Two turning latches hold a plate reader's drawer shut against a foam gasket, and each needs a fixed block for its pawl to pull on, which makes 400 blocks a year. The block sits inside the box's 1.5 mm side wall, over two 3.4 mm holes 5 mm ahead of the box's rear edge and 18 mm apart, one above the other. The pawl is 8 mm high, comes midway between the holes, reaches to 2 mm from the wall and bears toward the rear on a face 8 mm ahead of the rear edge, with up to 100 N when someone tugs at the shut drawer; turned away, pawl and shaft pass 16 mm from the wall. The latch's housing reaches 4 mm into the box, 9.5 mm from the wall. When the drawer is pulled out, a motor on it passes one of the blocks 9 mm from the wall, and the drawer has 0.3 mm of play to each side.

All this part does is stand in the way of a pawl, so it is a plain piece of 6061 flat bar, sawn to 26 mm, tapped and anodised. Nothing has to be milled.

The bar stands 8 mm out from the wall. The pawl ends 2 mm from the wall, so they overlap by 6 mm, and the turned pawl still passes with 8 mm to spare. The housing clears the bar by 1.5 mm and the motor by 1 mm, or 0.7 mm with the drawer pushed over, so the bar must not stand out any further. At 6 mm thick, the block fills the space from the pawl's face to 2 mm inside the box's edge, where it cannot touch the gasket.

A tug of 100 N acts on average 5 mm from the wall and tries to tip the block over its rear edge, 3 mm from the screws. They hold 100 x 5 / 3 = 167 N between them, about 83 N each, which is little for M3. The threads run through the full 8 mm, and 4 mm of bar remains beyond each hole's centre.

CAD program (build123d, mm):

```python
"""Keeper. The wall's inner face is at x = 0, and the box's rear edge at y = 5."""

from build123d import *

RIGHT = (1, 0, 0)
REAR = (0, 1, 0)
SIDES = (-1, 1)
CUT = Mode.SUBTRACT
SHEET = 1.5


def facing(out, points):
    """Places for screws and holes whose heads look along out."""
    return [Location(Plane(point, x_dir=REAR if out[0] else RIGHT, z_dir=out)) for point in points]


def span(size, middle=0):
    return middle - size / 2, middle + size / 2


KEEPER, KEEPER_SCREWS = (8, 6, 26), facing(RIGHT, [(SHEET, 0, s * 9) for s in SIDES])


def block(x, y, z, radius=0, mode=Mode.ADD):
    """A box between pairs of coordinates, with its upright edges rounded."""
    box = Solid.make_box(*(abs(b - a) for a, b in (x, y, z)), Plane((min(x), min(y), min(z))))
    add(box.fillet(radius, box.edges().filter_by(Axis.Z)) if radius else box, mode=mode)


def rod(d, start, end, places=((0, 0),), mode=Mode.ADD):
    """A cylinder along the z of each place."""
    with Locations(*places), Locations((0, 0, (start + end) / 2)):
        Cylinder(d / 2, abs(end - start), mode=mode)


with BuildPart() as keeper:
    block((-KEEPER[0], 0), *map(span, KEEPER[1:]))
    rod(3, 0, -10, KEEPER_SCREWS, CUT)

result = keeper.part
```
